Main pivot pin for locking pliers, one per tool, 200,000 a year.

Measured from the tool's middle plane, a hardened jaw 7 mm thick turns in the centre. The handle's two cheeks lie outside it, each 2 mm thick, with inner faces at 3.6 mm and outer faces at 5.6 mm. All three holes are 6 mm.

The pin carries 7.7 kN across its axis, shared by both cheeks, while the jaw swings up to about 53°. Play in the holes should be no more than 0.2 mm, because it shows at the teeth and the cutter. The joint is permanent, must not spread sideways, and is closed after the jaw and handle have been plated. The tool has to pass an 18 mm gap and will live in oil and damp.

A rivet is the simplest permanent pivot here. Its shank is 5.85 mm, which leaves 0.15 mm of play in the 6 mm holes. In double shear the load gives 7,700/(2 × 26.9) = 143 MPa, low enough for an unhardened steel.

That matters because the second head is formed in place. I use 23MnB4, cold headed and nickel plated, and left soft so that the end can be spun over without cracking. The price is that the pin wears before the jaw.

The grip length is 11.2 mm, the full width over the cheeks. Each domed head is 8.5 mm across and 2.4 mm high, so it overlaps the hole by 1.25 mm all round and keeps the cheeks from spreading. Over both heads the pivot measures 16 mm, inside the 18 mm gap, and the domes leave no edges to catch the hand.

The model, in OpenSCAD:

```openscad
// Rivet A. As set, with a dome at each end.

$fn = 96;

FRAME_SHEET = 2;  // the fixed handle
WEB = 7;  // the moving jaw, between the handles' walls
SIDE_PLAY = 0.1;
TANG = WEB + 2 * SIDE_PLAY;  // the fixed jaw fills the trough, so that the copper is drawn into the joint
CHEEK = TANG / 2 + FRAME_SHEET;  // half of the fixed handle's width over the jaws
PIN = 6;  // rivet hole
PIN_PLAY = 0.15;  // the play that comes off the shank

hole = PIN;
head = 8.5;
height = 2.4;
grip = 2 * CHEEK;
shank = hole - PIN_PLAY;
top = grip / 2 + height;
dome = (pow(head / 2, 2) + pow(height, 2)) / (2 * height);  // radius of the dome
half_angle = atan2(height, head / 2);  // from the crown to the middle of the arc
steps = 24;  // facets from the rim to the crown

module half_profile() {
    polygon(concat(
        [[0, 0], [shank / 2, 0], [shank / 2, grip / 2], [head / 2, grip / 2]],
        [for (i = [1 : steps - 1])
            let (a = 2 * half_angle * (1 - i / steps))
            [dome * sin(a), top - dome * (1 - cos(a))]],
        [[0, top]]
    ));
}

module rivet() {
    rotate_extrude()
        union() {
            half_profile();
            mirror([0, 1]) half_profile();  // the far head is the same
        }
}

rivet();
```
